This roller drives a 300 mm wide, 1.5 mm thick conveyor belt that carries small metal cans over its nose onto a slope starting only 0.1 mm off the belt, so it must run true; the belt is steered at its other end. Measured along the axis from the belt's middle, the side rails' inner faces lie at ±152 mm, each with a 12 x 28 x 8 mm ball bearing set flush in it against an outer shoulder, and on one side a toothed pulley with a 12 mm bore and an M4 set screw sits from 176 to 196 mm, reached through a 22 mm hole and covered by a guard at 197.5 mm. The bed under the belt has its top 20 mm above the axis, the pulley, of 15.9 mm pitch radius, brings up to 2 N m at 90 rpm, the hall is dry, and 60 are needed a year.

The 0.1 mm gap at the slope decides this part: body and journals must share one axis. So I turn it in one piece from 303 stainless bar, supported by the tailstock. Stainless needs no coating that would alter the fits.

The body is 40 mm across, level with the bed, and 302 mm long, which leaves 1 mm to each rail. Solid, it bends only about 0.003 mm under an assumed 200 N of belt pull spread along it. It has no crown, as the belt is steered at the other end.

Shoulders of 16 mm stand 304 mm apart and touch only the bearings' inner rings. With the rails' shoulders they fix the roller endwise. The journals are 12.007 mm for a light press fit; the drive end is 11.98 mm, so bearing and pulley slide over it.

That end stops at 196 mm, 1.5 mm inside the guard, with a flat for the set screw. The toothed belt pulls 2 / 0.0159 = 126 N, 26 mm from the bearing's middle: 126 x 26 / 170 = 19 MPa, before belt tension.

CAD program (CadQuery, mm):

```python
"""Head roller."""

import cadquery as cq

JOURNAL = 0.007
LEAD_IN = 0.5
INFEED_RAIL = 10
INFEED_ROLLER = 40
INFEED_SPAN = 914 - 590 - 2 * INFEED_RAIL
PULLEY_FLAT = (5.5, 0, INFEED_SPAN / 2 + 24)  # along the head roller

# Its shoulders and those of the rails locate the two bearings against each other
journal = 12 + JOURNAL
shaft = (
    cq.Workplane("XY", origin=(0, 0, -INFEED_SPAN / 2 - 9))
    .circle(journal / 2)
    .extrude(9)
    .faces(">Z")
    .workplane()
    .circle(16 / 2)
    .extrude(INFEED_SPAN)
    .faces(">Z")
    .workplane()
    .circle(journal / 2)
    .extrude(9)
    .faces(">Z")
    .workplane()
    .circle(11.98 / 2)
    .extrude(35)
    .faces("<Z or >Z")
    .edges()
    .chamfer(LEAD_IN)
)
roller = (
    cq.Workplane("XY", origin=(0, 0, 1 - INFEED_SPAN / 2))
    .circle(INFEED_ROLLER / 2)
    .extrude(INFEED_SPAN - 2)
    .faces("<Z or >Z")
    .edges()
    .chamfer(0.5)
)
pulley_flat = cq.Workplane("XY", origin=PULLEY_FLAT).box(1.5, 14, 20, centered=(False, True, False))

result = shaft.union(roller).cut(pulley_flat)
```
